Fourteen equal panels carry a hovercraft's inflated bag skirt round its bow, which makes 70 a year. The deck's edge there has a radius of 310 mm, and the panels follow each other at 12°. From that edge, each panel's outer hem is held against a face 93 mm above the ground by an M3 screw 8 mm inboard. The inner hem is held against the hull's bottom, 46.5 mm above the ground, by a 2.9 mm screw 131 mm inboard. Under each hem an aluminium strip, 7 mm wide at the outer one and 8 mm at the inner one, runs along the screws and clamps the cloth between them. The model still lacks these screws and strips. The bag must touch the ground and stand no more than 70 mm outside the edge. It holds 400 Pa, slides over ice, water, lawn and asphalt, and gives way to bumps. Its neighbours are sewn to both sides, and a web is sewn inside along its middle.

At 400 Pa on a 46.5 mm radius the cloth pulls with only 19 N per metre, so wear and folding matter more than strength. Coated nylon fabric, 0.5 mm thick, holds the air and stays soft.

The panel curves in one direction only, so it can be cut flat by laser and needs no mould. The bow's round comes from the seams: each side is mitred by 6°, and between its seams the panel narrows from 77 mm at the bulge to about 36 mm at the inner hem. A panel that ended at the seam lines would leave no cloth to sew, and seams of 10 mm taken out of its width would draw neighbouring holes 20 mm closer together than their screws. So a seam allowance of 10 mm runs along each side, and the cloth is 97 mm wide at the bulge. The model shows the allowance spread, as the laser cuts it. Once sewn, it is folded back flat inside the bag. It stops short of both strips, where the fold would double the cloth and keep them from pressing on the rest of the hem. Under the strips the panels only meet edge to edge. The side panels at the two ends of the bow need the same allowance, which is asked of their designer.

In section, the outer hem runs flat to 12 mm outside the deck's edge. The cloth then goes round the 46.5 mm radius, which fills the height from the ground to the outer hem and stands 58.5 mm out. From the ground it climbs inward at 20° and meets the hull's bottom about 124 mm inboard, just before the inner screw. The hem runs on 5.5 mm past that screw. Each hem has one 4.5 mm hole, which gives the sewn skirt some play over its screws.

The part in FreeCAD (millimetres):

```python
"""Bow gore."""

import math
import FreeCAD as App
import Part
from FreeCAD import Vector

M4_CLEAR = 4.5
DECK_Z, DECK_T = 110, 2
NOSE_R = 310
RIM_W, RIM_T = 16, 15
UNDER_DECK = DECK_Z - DECK_T
RIM_Z = UNDER_DECK - RIM_T
CORE_T = 60
SKIN_T = 1.5
CORE_Z = UNDER_DECK - CORE_T
BOTTOM_Z = CORE_Z - SKIN_T
CLOTH_T, BAG_OUT, SEAM_GAP = 0.5, 12, 0.05  # BAG_OUT: the bag's centre outside the deck's edge
SEAM_ALLOWANCE = 10  # beyond each seam line: drawn spread, and folded back inside the bag once sewn
BAG_R = RIM_Z / 2
TUCK_ANGLE, TUCK_R = 20, 10  # where the bag rises to its inner hem
GORES = 14
GORE_ANGLE = 180 / (GORES + 1)
GORE_HALF = NOSE_R * math.tan(math.radians(GORE_ANGLE / 2))
OUTER_HEM, INNER_HEM, HEM_EDGE = RIM_W / 2, 131, 5.5  # screw lines inside the deck's edge, and the cloth beyond the inner one
GORE = (-GORE_HALF, GORE_HALF, GORE_ANGLE / 2, GORE_ANGLE / 2, [0], [0])


def rise_to_hem(radius, floor, slope, fold, depth):
    """Cloth that leaves a round, climbs a slope and folds flat under the bottom: the three corners, out from the round's centre and depth inside the outer face."""
    r, fold, a = radius - depth, fold + depth, math.radians(slope)
    hem_z = BOTTOM_Z - CLOTH_T + depth
    rise = (r * math.sin(a), floor + radius - r * math.cos(a))
    knee_z = hem_z - fold * (1 - math.cos(a))
    knee = (rise[0] + (knee_z - rise[1]) / math.tan(a), knee_z)
    return [rise, knee, (knee[0] + fold * math.sin(a), hem_z)]


def bag_line(depth):
    """Corners of the bag's section, depth inside its outer face: outer hem, bulge, rise, tuck, inner hem."""
    r, tuck = BAG_R - depth, [(BAG_OUT - x, z) for x, z in rise_to_hem(BAG_R, 0, TUCK_ANGLE, TUCK_R, depth)]
    return [(-RIM_W, BAG_R + r), (BAG_OUT, BAG_R + r), (BAG_OUT + r, BAG_R), *tuck, (-INNER_HEM - HEM_EDGE, tuck[-1][1])]


start, end, first, last, outer_holes, inner_holes = GORE
outer, inner = [[Vector(x, -NOSE_R, z) for x, z in bag_line(depth)] for depth in (0, CLOTH_T)]

lines = []
half_tuck = math.radians(TUCK_ANGLE / 2)
for p, fold in ((outer, TUCK_R), (inner, TUCK_R + CLOTH_T)):
    tuck_mid = p[5] + Vector(fold * math.sin(half_tuck), 0, -fold * (1 - math.cos(half_tuck)))
    lines.append([
        Part.makeLine(p[0], p[1]),
        Part.Arc(p[1], p[2], p[3]).toShape(),
        Part.makeLine(p[3], p[4]),
        Part.Arc(p[4], tuck_mid, p[5]).toShape(),
        Part.makeLine(p[5], p[6]),
    ])
outer_edges, inner_edges = lines
inner_hem = Part.makeLine(outer[-1], inner[-1])
outer_hem = Part.makeLine(inner[0], outer[0])
section = Part.Face(Part.Wire([*outer_edges, inner_hem, *reversed(inner_edges), outer_hem]))
cloth = section.extrude(Vector(0, 2 * NOSE_R, 0))

cutters = []
for s, way, mitre in ((start + SEAM_GAP, -1, first), (end - SEAM_GAP, 1, last)):
    y = SEAM_ALLOWANCE if way > 0 else -SEAM_ALLOWANCE - 2 * NOSE_R
    beyond = Part.makeBox(2 * NOSE_R, 2 * NOSE_R, DECK_Z, Vector(-NOSE_R, y, -CLOTH_T))
    beyond.rotate(Vector(0, 0, 0), Vector(0, 0, 1), way * mitre)
    beyond.translate(Vector(0, s, 0))
    cutters.append(beyond)
    for hem, z in ((OUTER_HEM, RIM_Z), (INNER_HEM, BOTTOM_Z)):  # no allowance under the strips, which clamp a single layer
        y = 0 if way > 0 else -NOSE_R
        strip = Part.makeBox(NOSE_R, NOSE_R, 4 * CLOTH_T, Vector(HEM_EDGE - hem - NOSE_R, y, -2 * CLOTH_T))
        strip.rotate(Vector(0, 0, 0), Vector(0, 0, 1), way * mitre)
        strip.translate(Vector(0, s, z))
        cutters.append(strip)

holes = [(-OUTER_HEM, s, RIM_Z) for s in outer_holes] + [(-INNER_HEM, s, BOTTOM_Z) for s in inner_holes]
for x, y, z in holes:
    cutters.append(Part.makeCylinder(M4_CLEAR / 2, 4 * CLOTH_T, Vector(x, y, z - 2 * CLOTH_T)))

for cutter in cutters:
    cloth = cloth.cut(cutter)

result = cloth.removeSplitter()
Part.show(result)
```
